Four of these clockwise blades go on each drone, two to a rotor, so 400,000 are needed a year. From the blade's pivot, which lies 5.8 mm off the rotor axis, and heights above the rotor pod's underside: the hub holds it on a 3 mm boss between faces at z 15.4 and 18.4, and walls 3.5 mm inboard of the pivot must stop it at 93° to either side when it folds; the arm below reaches z 12.4 at the tip's path, and the next rotor's axis is 126 mm away. A pair must lift 0.48 N at 9,800 rpm and hover economically at 7,500, swing out by rotation alone, and survive striking furniture.

Strikes decide the material: polypropylene bends and comes back where a stiffer plastic would snap, and it is light. The blade is injection moulded.

It reaches 45.7 mm from its pivot, so the rotor is 103 mm across and leaves 23 mm to its neighbour. The plan width falls from about 12 mm near the root to 6.2 at the tip, and the pitch from 21° to 13°, because the tip moves faster. Thickness falls from 1.3 to 0.9 over the same length. The tip's lower edge is at z 14.5, 2.1 mm over the arm; I estimate that play in the joints can take 1.3 of that.

The root is 6.6 wide, so its straight flanks meet the hub's walls just past square. It has 0.07 of play above and below and a 3.2 mm hole, so it swings freely. At full speed about 0.5 g, centred 22 mm from the axis, pulls with 0.0005 x 0.022 x 1,026² = 12 N. The 9.7 mm² beside the hole carries that at about 1 MPa.

The part in CadQuery (millimetres):

```python
"""Blade B."""

import math
import cadquery as cq

PIVOT_D = 3
PIVOT_PLAY, BLADE_PLAY = 0.1, 0.07  # a side; all play lets a tip sink by 1.3, and it passes 2.1 over a rear arm
PLATE_Z = 14.3
PLATE_T = 1.1
HUB_Z = 18.4
ROOT_HALF = 3.3
ROOT_L = 9.2
BLADE_EDGE = 0.6
BLADE = [(3.8, 3, 3, 8, 1.7, 16.8), (7, 4.9, 4.7, 15, 1.5, 16.6), (10.7, 6, 6.2, 21, 1.3, 16.4), (15.5, 5.7, 6.4, 21, 1.2, 16.2),
         (24, 4.9, 5.8, 19, 1.1, 16), (35, 4, 4.5, 15.5, 1, 15.7), (45.7, 3.1, 3.1, 13, 0.9, 15.5)]
CAMBER = 0.04  # share of the chord
SIDES = (1, -1)


def tan(degrees):
    return math.tan(math.radians(degrees))


def evenly(rows, count=15):
    """Rows at even steps of their first column, on curves through the given ones that never overshoot."""
    rates = [[(v - u) / (b[0] - a[0]) for u, v in zip(a, b)] for a, b in zip(rows, rows[1:])]
    slopes = [rates[0], *([2 * p * q / (p + q) if p * q > 0 else 0 for p, q in zip(a, b)] for a, b in zip(rates, rates[1:])), rates[-1]]
    out = []
    for n in range(count):
        at = rows[0][0] + (rows[-1][0] - rows[0][0]) * n / (count - 1)
        k = sum(row[0] < at for row in rows[1:-1])
        step = rows[k + 1][0] - rows[k][0]
        t = (at - rows[k][0]) / step
        out.append([(1 - t) ** 2 * ((1 + 2 * t) * a + t * step * p) + t**2 * ((3 - 2 * t) * b + (t - 1) * step * q) for a, b, p, q in zip(rows[k], rows[k + 1], slopes[k], slopes[k + 1])])
    return out


def camber(row, share):
    """A point of a blade's middle line; share runs from -1 at the trailing edge to 1 at the leading edge."""
    x, lead, trail, twist, _, z = row
    y = (lead - trail) / 2 + share * (lead + trail) / 2
    return cq.Vector(x, y, z + y * tan(twist) + CAMBER * (lead + trail) * (1 - share**2))


def blade_section(row):
    faces = [[camber(row, share) + cq.Vector(0, 0, side * thick / 2) for share, thick in ((-1, BLADE_EDGE), (0, row[4]), (1, BLADE_EDGE))] for side in SIDES]
    return cq.Wire.assembleEdges([
        cq.Edge.makeThreePointArc(*faces[0]),
        cq.Edge.makeLine(faces[0][2], faces[1][2]),
        cq.Edge.makeThreePointArc(*faces[1][::-1]),
        cq.Edge.makeLine(faces[1][0], faces[0][0]),
    ])


def make_blade_a():
    """Turns anticlockwise, seen from above."""
    return (
        cq.Workplane("XY", origin=(0, 0, PLATE_Z + PLATE_T + BLADE_PLAY))
        .moveTo((ROOT_L - ROOT_HALF) / 2, 0)
        .slot2D(ROOT_L + ROOT_HALF, 2 * ROOT_HALF)
        .moveTo(0, 0)
        .circle(PIVOT_D / 2 + PIVOT_PLAY)
        .extrude(HUB_Z - PLATE_Z - PLATE_T - 2 * BLADE_PLAY)
        .union(cq.Workplane(obj=cq.Solid.makeLoft([blade_section(row) for row in evenly(BLADE)])))
    )


result = make_blade_a().mirror("XZ")
```
